Two 5 mm aluminium deck plates on a mobile robot meet at a straight 1 mm seam, level with each other and 720 mm long. The seam needs a cover against dust and drips. Its last 35.5 mm at each end lie over the body's rim, which the plates rest on, or outside the body. For service the front plate lifts straight up, and the rear plate slides away backward on its own, so the cover may not tie them together. Measured from the seam's middle, the heads of the deck's own screws begin 15.4 mm ahead and 6.4 mm behind, and should stay free. Trays get pushed across it. One per robot, 50 a year.

Since the plates part in different directions, I fasten the strip to the front plate alone and let it lap the rear one loosely. The rear plate slides out from under it, and the front plate takes the strip along when it lifts.

16 × 2 mm flat bar in 6061 fits between the deck screws. It reaches 13 mm ahead of the seam's middle and 3 mm behind, so 2.5 mm rests over the rear plate. Sawing it to 668 mm keeps its ends 26 mm inside the deck's edges, and still 9.5 mm over the rim.

Three M3 countersunk screws hold it, one in the middle and one 300 mm to each side. They sit 7 mm ahead of the seam and 2 mm off the strip's centreline, so that their threads land in solid front plate. The heads take 1.7 mm of the 2 mm thickness and lie flush. The screws are 8 mm long, so their tips stand 1 mm out under the 5 mm plate, in free air.

Trays get pushed here, and a square 4 mm bar would be a step over which each has to be lifted. So the bar is only as thick as the screw heads need, and both its long top edges are bevelled 2.5 mm wide and 1.7 mm deep, which stays just clear of the heads. That leaves a 0.3 mm lip and a slope of 34.2°. A tray whose bottom edge is rounded to 2 mm touches the slope first, 2 × (1 − cos 34.2°) = 0.35 mm up, and rides over.

CAD program (OpenSCAD, mm):

```openscad
// Seam strip. The origin is on the floor under the robot's wheel axle, x points to the rear and z up; the seam's middle is at x = -43, the deck's top at z = 400.

$fn = 96;
eps = 0.01;

deck_z = 400;
strip_x = -48;
strip_w = 16;
strip_t = 2;
strip_len = 668;
strip_screw_x = -50;
strip_pitch = 300;
// along both long top edges, so that trays ride over; ends just short of the screw heads
bevel_w = 2.5;
bevel_h = 1.7;
clear_3 = 3.4;

// A clearance hole, down from z = 0, for an ISO 10642 screw whose head is flush with z = 0.
module countersunk(size, clear, depth) {
    head = 2.24 * size;
    sink = (head - clear) / 2;
    translate([0, 0, -depth - eps])
        cylinder(d = clear, h = depth + 2 * eps);
    translate([0, 0, -sink])
        cylinder(d1 = clear, d2 = head + 2 * eps, h = sink + eps);
}

module strip_profile() {
    polygon([
        [-strip_w / 2, 0],
        [strip_w / 2, 0],
        [strip_w / 2, strip_t - bevel_h],
        [strip_w / 2 - bevel_w, strip_t],
        [-strip_w / 2 + bevel_w, strip_t],
        [-strip_w / 2, strip_t - bevel_h]
    ]);
}

difference() {
    translate([strip_x, 0, deck_z])
        rotate([90, 0, 0])
            linear_extrude(height = strip_len, center = true)
                strip_profile();

    for (k = [-1, 0, 1])
        translate([strip_screw_x, k * strip_pitch, deck_z + strip_t])
            countersunk(3, clear_3, strip_t);
}
```
